- Job: insulate the end turns of a 400 V motor winding from the earthed housing round them. One wrap serves each end of the stator.
- Datum: the end face of the iron stack.
- The taped end turns are 57.5 mm in outside diameter, and their copper reaches 15 mm from the stack.
- The housing's bore is 59 mm at the tighter end.
- At that end an insulated metal hub begins 17.2 mm from the stack.
- The wrap goes on before varnishing, and the stator then slides into the housing.
- Estimated winding temperature: near 130 °C. Thermistors in the end turns trip the cut-out at 150 °C.
- 2,400 a year.

Only 0.75 mm lies between winding and bore on each side, so the barrier has to be film. I use 0.25 mm PEN, cut by laser as a strip and curved hot so that it keeps its round shape while the varnish bonds it.

- The strip is 16.5 mm wide. It starts 0.5 mm from the iron and ends 2 mm past the copper, just short of the hub.
- A butt joint would leave a straight path to the housing. The ends lap by 20° instead, about 10 mm.
- The second half is curved slightly wider and off centre, so it slides over the first without a kink. Even at the lap, 0.19 mm stays free to the 59 mm bore.

The commoner PET would have no temperature margin at 130 °C. Nor would the cut-out protect it: that lets the winding reach 150 °C, 20 °C more than PET stands for long. PEN is good for 155 °C, 25 °C above the estimate and 5 °C above the cut-out. Since 130 °C is only an estimate, the end turns must still be measured in a heat run.

The model, in build123d:

```python
"""End turn wrap. Lies between the end turns and the housing; its second half is wider by half a film, and laps over the first.

z = 0 is the edge toward the iron stack, 0.5 from its end face; z points away from the stack.
The film is PEN, good for 155 C: the cut-out lets the winding reach 150 C, too hot for PET.
"""

from build123d import *

LEAD_IN = 0.5
LINER_CUFF = 2.5
SLOT_PLAY = 0.03
TURN_RADII = (19.4, 23, 26.6)
TURN_T = 3.9
TURN_H = 8
LEG_H = 4.5
TAPE_T = 0.2
TAPED_T = TURN_T + 2 * TAPE_T
FILM_T, WRAP_PROUD, WRAP_LAP = 0.25, 2, 20  # the wrap stands out past the copper, and laps itself by so many degrees
WRAP_W = LINER_CUFF + LEG_H + TURN_H + WRAP_PROUD - LEAD_IN
HEAD_OUTSIDE = TURN_RADII[-1] + TAPED_T / 2
WRAP_R = HEAD_OUTSIDE + SLOT_PLAY + FILM_T
WRAP_STEP = (FILM_T + SLOT_PLAY) / 2


def curved_strip(outside_r, width, span):
    with BuildPart(mode=Mode.PRIVATE) as strip:
        with BuildSketch(Plane.XZ):
            with Locations((outside_r, 0)):
                Rectangle(FILM_T, width, align=(Align.MAX, Align.MIN))
        revolve(axis=Axis.Z, revolution_arc=span)
    return strip.part


with BuildPart() as wrap:
    add(curved_strip(WRAP_R, WRAP_W, 180))
    with Locations(Pos(WRAP_STEP, 0) * Rot(0, 0, 180)):
        add(curved_strip(WRAP_R + WRAP_STEP, WRAP_W, 180 + WRAP_LAP))

result = wrap.part
```
